Leads reach a moving carriage through a cable chain that lies behind a beam's web. This arm links carriage and chain across the top of the web. Datum: middle of the carriage plate's rear face, level with the web's top; x right, y rear, z up.

- Carriage plate: M3 threads at x ±4.5, z −7.5.
- Web: from y 11.5 to 35.5, top at z 0. The arm must never touch it.
- Guide rail on the web's front: from y 5, z −12 to 0. Its blocks, on the carriage plate, fill y 0 to 10 and z −19.5 to 7.5 from 20.3 mm outward on each side of x = 0.
- Chain end: top face at z 2, from x −45 to −31 and y 51.5 to 78.5, with M3 threads at x −37, y 55 and 75.
- Leads lie on the arm side by side, within 9.5 mm of x = 0, where they cross the web. A cable tie at y 15 holds them down; it passes under the arm and is 1 mm thick there.
- Covers: inside faces at z 17.8 and y 109.8.
- Load at the chain: about 5 N, in any direction.
- One per machine, 200 a year; dry, enclosed.

The chain's top face sits only 2 mm above the web, so the arm must be thin and flat: 1.5 mm DC01, laser cut, with a single bend. The short leg screws to the carriage plate with M3 pan heads, 2.4 mm high, which pass the rail with 1.1 mm to spare. The long leg crosses the web with 2 mm of air beneath it, and 1 mm under the tie.

It is 19 mm wide where the leads lie on it. Over the rear half of the web it cranks left, because the chain stands 37 mm off the middle, and ends as a strip 16 mm wide over the chain's end.

Taken as a straight cantilever, 65 mm long and 19 mm wide, it sags 5·65³/(3·205,000·5.3) = 0.4 mm at the chain. The crank adds to that: the long leg's twist gives 5·37²·30/(79,000·20) = 0.13 mm, the crank's own twist 5·35²·37/(79,000·15) = 0.19 mm and its bending 5·37³/(3·205,000·3.9) = 0.11 mm. The short leg gives way above its screws by 5·65²·10/(205,000·5.3) = 0.2 mm. That makes about 1 mm at the chain, about 0.6 mm at the crank's left end over the web, and 0.1 mm at the tie, so the arm stays clear. The bend sees about 46 MPa, and 13 MPa of shear from the twist.

Keeping both legs in one sheet saves a joint that could shake loose. Tumbling takes off the edges that would cut the leads; zinc plating is enough inside the covers.

The part in CadQuery (millimetres):

```python
"""Chain arm. Carries the leads over the web, and cranks left to the chain's end.

The brief's datum lies at (0, 23, 101) here; the axes point the same ways.
"""

import cadquery as cq

CLEAR = {3: 3.4, 4: 4.5, 5: 5.5, 6: 6.6, 8: 9}
SHEET = 1.5


def grid(xs, ys):
    return [(x, y) for x in xs for y in ys]


def pair(half, about=0):
    return (about - half, about + half)


X_PLATE_Y = 11
X_PLATE_T = 12
CHAIN_Y = 88
CHAIN_W = 27
CHAIN_ARM_X = -45
CHAIN_SCREWS = grid((8,), pair(10))
ARM_W = 19
ARM_Z = 103
ARM_SCREWS = grid(pair(4.5), (93.5,))
ARM_BAR_YS = (46, 60)

back, end, top, (near, far) = X_PLATE_Y + X_PLATE_T, CHAIN_Y + CHAIN_W / 2 + 3, ARM_Z + SHEET, ARM_BAR_YS
half, (left, right) = ARM_W / 2, pair(8, CHAIN_ARM_X + CHAIN_SCREWS[0][0])
bottom = ARM_SCREWS[0][1] - 6

bracket = (
    cq.Workplane("YZ")
    .polyline([
        (far, top),
        (back, top),
        (back, bottom),
        (back + SHEET, bottom),
        (back + SHEET, ARM_Z),
        (far, ARM_Z),
    ])
    .close()
    .extrude(half, both=True)
    .faces("<Y").edges(">Z").fillet(2 * SHEET)
    .edges("|X").edges(cq.selectors.NearestToPointSelector((0, back + SHEET, ARM_Z))).fillet(SHEET)
)

plate = (
    cq.Workplane("XY", origin=(0, 0, ARM_Z))
    .polyline([(half, near), (half, far), (right, far), (right, end), (left, end), (left, near)])
    .close()
    .extrude(SHEET)
    .edges("|Z and (not >X)").fillet(3)
)

arm = (
    bracket.union(plate)
    .copyWorkplane(cq.Workplane("XZ", origin=(0, back, 0)))
    .pushPoints(ARM_SCREWS)
    .hole(CLEAR[3], SHEET)
    .copyWorkplane(cq.Workplane("XY", origin=(CHAIN_ARM_X, CHAIN_Y, top)))
    .pushPoints(CHAIN_SCREWS)
    .hole(CLEAR[3], SHEET)
)

result = arm
```
